Inside each roller of a small omni wheel, a core must turn freely and without oil on a fixed steel pin of 2 mm, between two plastic arms whose faces are 18.8 mm apart. A soft barrel-shaped tread, 14 mm thick in the middle, 11.3 mm at its ends and 17.8 mm long, is moulded over it about the same centre, and must never touch the pin or the arms. The roller bears up to 3.6 N across its axis and 2 N along it, indoors; 80,000 a year.

Dry running on steel points to acetal, and 80,000 a year to a mould. At a friction of 0.25, the 3.6 N on the pin takes 3.6 x 0.25 x 1 / 7 = 0.13 N at the middle of the tread to overcome. The 2 N of thrust rubs on the end of a nose, at a mean radius of 1.65 mm, and adds 2 x 0.25 x 1.65 / 7 = 0.12 N, so turning the roller under full load takes 0.25 N.

Soft plastic bonds poorly to acetal, so the shape has to hold the tread. The body is a double cone, 8 mm at the middle and 6 mm at its shoulders, 15 mm long. Whichever way the tread is pushed, it meets a cone or a shoulder.

Past the shoulders, 4 mm noses bring the length to 18.4 mm. They stand 0.3 mm out of the tread at each end and take the 2 N of thrust on the arms, with 0.4 mm of end play.

Two mould pins form the bore and meet in the middle, where it is 2.15 mm wide. From there it opens by 0.5° a side, so that the pins draw out.

The part in build123d (millimetres):

```python
"""Roller core."""

from math import radians, tan
from build123d import *

DRAFT = 1
ROOT_R = 0.4
ROLLER_L = 17.8
PIN_D = 2
ROLLER_BORE, BORE_DRAFT = PIN_D + 0.15, 0.5  # at its middle, where the mould's two pins meet
NOSE_D, NOSE_L = 4, 0.3  # each end of the core stands this far out of the tread and takes the wheel's thrust
CORE_D, CORE_SHOULDER_D, CORE_BODY_L = 8, 6, 15  # a double cone, which locks the tread both ways
CORE_L = ROLLER_L + 2 * NOSE_L
LEAD_IN = 0.3
UP = (Align.CENTER, Align.CENTER, Align.MIN)


def core_blank():
    """The roller's core without its bore."""
    nose, body = CORE_L / 2, CORE_BODY_L / 2
    end = [(CORE_SHOULDER_D / 2, body), (NOSE_D / 2 + (nose - body) * tan(radians(3 * DRAFT)), body), (NOSE_D / 2, nose), (0, nose)]
    with BuildPart() as blank:
        with BuildSketch(Plane.XZ) as profile:
            Polygon(*[(r, -z) for r, z in end[::-1]], (CORE_D / 2, 0), *end, align=None)
            fillet(profile.vertices().filter_by(lambda v: body / 2 < abs(v.Y) < ROLLER_L / 2), ROOT_R)
            chamfer(profile.vertices().filter_by(lambda v: v.X > 0 and abs(v.Y) > ROLLER_L / 2), NOSE_L / 2)
        revolve(axis=Axis.Z)
    return blank.part


blank = core_blank()
with BuildPart() as core:
    add(blank)
    with Locations(Rot(0, 0, 0), Rot(180, 0, 0)):
        Cone(ROLLER_BORE / 2, ROLLER_BORE / 2 + CORE_L * tan(radians(BORE_DRAFT)), CORE_L, align=UP, mode=Mode.SUBTRACT)
    chamfer([core.faces().sort_by(Axis.Z)[end].inner_wires()[0].edge() for end in (0, -1)], LEAD_IN)

result = core.part
```
